A driverless tractor's laser scanner and antennas must stand above its lamps to see and receive freely. This piece holds them up from the hull's roof.

Heights count from the roof's top face.

- Foot: stands in a socket under the roof, on a seat at -71.4 mm. The socket is bored to suit, up to 40 mm, and clamps the foot with set screws. An O-ring seals round it at the roof.
- Head: a 7.9 mm thick plate, bored to suit and welded on, has its top face at +430 mm. A tray lies flat on that face, so no weld may stand above it.
- Equipment on top: about 3 kg. Someone may also pull on the head with 300 N.
- One 6 mm lead and two 3 mm leads run up, protected from weather and snagging.
- Rain, snow, vibration. 100 a year.

The leads want a hollow mast, and the socket's seal wants a round one, so this is a length of round steel tube with the leads inside.

A pull of 300 N at 430 mm makes 129 N·m at the roof. Tube of 31.75 mm with a 2.4 mm wall has a section modulus of 1,510 mm³ and sees 85 MPa, which S235 carries easily. The 27 mm bore has ample room for the three leads and a seal round them at the top.

The tube is 497.5 mm long. It starts on the socket's seat and ends halfway through the head plate, 4 mm below its top face. The weld can lie in that recess, and the tray still seats flat.

Two square saw cuts give the length, but a square foot would cut the O-ring on the way into the socket: in its recess the ring is about 31 mm wide inside, and the tube is 31.75 mm. So the foot has a lead-in turned on its outside, 1 mm deep and 3 mm long, which starts at 29.75 mm and enters the ring freely. The bore is deburred by 0.3 mm at both ends to spare the leads. After the head plate is welded on it is powder coated, except for the foot, which has to slide into the socket and seal against the O-ring.

The part in FreeCAD (millimetres):

```python
"""Front mast. It stands on z = 0, which is the socket's seat, 71.4 mm below the roof's top face."""

import FreeCAD as App
import Part
from FreeCAD import Vector

GA10 = 3.42
PL8 = 7.94
TOWER_Z = 870
MAST_D = 31.75
MAST_WALL = 2.4
TRAY_Z = 1300
SOCKET_SEAT = 68
FRONT_MAST_Z = (TOWER_Z - GA10 - SOCKET_SEAT, TRAY_Z - PL8 / 2)
outside = MAST_D
inside = MAST_D - 2 * MAST_WALL
length = FRONT_MAST_Z[1] - FRONT_MAST_Z[0]
lead_deep, lead_long = 1, 3  # turned on the foot's outside, to spare the O-ring
edge = 0.3  # deburring at both ends of the bore, to spare the leads

part = Part.makeCone(outside / 2 - lead_deep, outside / 2, lead_long)
part = part.fuse(Part.makeCylinder(outside / 2, length - lead_long, Vector(0, 0, lead_long))).removeSplitter()
part = part.cut(Part.makeCylinder(inside / 2, length))
bore_edges = [e for e in part.Edges if isinstance(e.Curve, Part.Circle) and abs(e.Curve.Radius - inside / 2) < 0.1]
part = part.makeChamfer(edge, bore_edges)

result = part
Part.show(result)
```
